- One side of the landing gear of a crop-spraying multicopter: two legs and the skid between them.
- Datum: the machine's centre on the ground; x to the rear, y to the side, z up.
- Two sockets with 16.2 mm bores, 388 mm up, lie on the 45 degree rays on one side. Each opens outward 222 mm from the centre and ends at 182 mm, with a level M4 cross bolt at 204 mm. They are loose parts, pushed onto the ends of the legs before they are screwed up under the frame.
- The tank between the two sides reaches to y = 160.
- Rubber sleeves, 24 mm across with a 15.6 mm bore, are stretched onto the skid at x = ±78 and touch the ground.
- A clamp grips each leg 124 mm up and needs 36 mm of straight 16 mm round.
- Worst landing: three times 27 kg on two such sides, 199 N per leg. It must stand on a 10 degree slope.
- Folded for transport, the machine must fit a bay 800 mm square. 800 a year.

Sockets, sleeves and clamps all ask for 16 mm round, so legs and skid can be one tube with no joint to crack. I use 6061, 16 x 1.5 mm, with four bends of one 55 mm radius so that a single bending tool does them all. It is bent solution-treated, as T4, and aged to T6 afterwards, because the hard temper may crack and annealed tube would not harden by ageing.

The ends run straight along the 45 degree rays into the sockets. The legs then spread to a skid at y = 287, well clear of the tank and inside the bay's 400 mm. On firm ground the machine stands on the sleeves at x = ±78, which on a 10 degree slope hold a centre of gravity up to 78 / tan 10° = 442 mm high. If it rocks about 2.4 degrees further, the skid, 4 mm off the ground and straight to x = ±175, catches it, and then holds one up to about 800 mm high, which is above the whole machine.

In the worst landing a sleeve pushes up 152 mm away, in plan, from the socket's mouth. That is at most 199 x 152 = 30 N m, or 133 MPa on the tube's 227 mm³, about half of what aged 6061 bears.

The 4.5 mm bolt holes lie level, at mid-height of the tube, where this bending stresses it least. They are drilled after bending, in a jig, so that both line up.

The model, in FreeCAD:

```python
"""Landing loop, on the side toward -y. The origin is the machine's centre on the ground, z up."""

import math
import FreeCAD as App
import Part
from FreeCAD import Vector

ARM_ANGLES = (225, 315, 45, 135)  # front left, rear left, rear right, front right
CLEAR = {3: 3.4, 4: 4.5, 5: 5.5, 6: 6.6, 8: 9}  # ISO 273 medium
LEG_D = 16
LEG_WALL = 1.5
LEG_BEND = 55
SKID_SLEEVE_D = 24
SKID_X, SKID_Y, SKID_Z = 237, 287, SKID_SLEEVE_D / 2
HIP, HIP_Z = 192, 388
LEG_END_R, LEG_BOLT_R = 182, 204

LEG_END = LEG_END_R / math.sqrt(2)
LOOP_HALF = [(LEG_END, -LEG_END, HIP_Z), (HIP, -HIP, HIP_Z), (SKID_X, -SKID_Y, SKID_Z)]
LOOP_CORNERS = [(-x, y, z) for x, y, z in LOOP_HALF] + LOOP_HALF[::-1]

corners, start = [Vector(*p) for p in LOOP_CORNERS], Vector(*LOOP_CORNERS[0])
edges = []
for before, corner, after in zip(corners, corners[1:], corners[2:]):
    way_in, way_out = (corner - before).normalize(), (after - corner).normalize()
    half_turn = way_in.getAngle(way_out) / 2
    reach = LEG_BEND * math.tan(half_turn)
    bend_start = corner - way_in * reach
    bend_end = corner + way_out * reach
    inward = (way_out - way_in).normalize()
    bend_middle = corner + inward * (LEG_BEND / math.cos(half_turn) - LEG_BEND)
    edges.append(Part.LineSegment(start, bend_start).toShape())
    edges.append(Part.Arc(bend_start, bend_middle, bend_end).toShape())
    start = bend_end
edges.append(Part.LineSegment(start, corners[-1]).toShape())
path = Part.Wire(edges)


def rod(radius):
    profile = Part.Wire([Part.Circle(corners[0], corners[1] - corners[0], radius).toShape()])
    return path.makePipeShell([profile], True, False)


loop = rod(LEG_D / 2).cut(rod(LEG_D / 2 - LEG_WALL))

holes = []
for angle in ARM_ANGLES[:2]:
    a = math.radians(angle)
    centre = Vector(LEG_BOLT_R * math.cos(a), LEG_BOLT_R * math.sin(a), HIP_Z)
    axis = Vector(math.sin(a), -math.cos(a), 0)
    holes.append(Part.makeCylinder(CLEAR[4] / 2, 2 * LEG_D, centre - axis * LEG_D, axis))
loop = loop.cut(holes)

result = loop
Part.show(result)
```
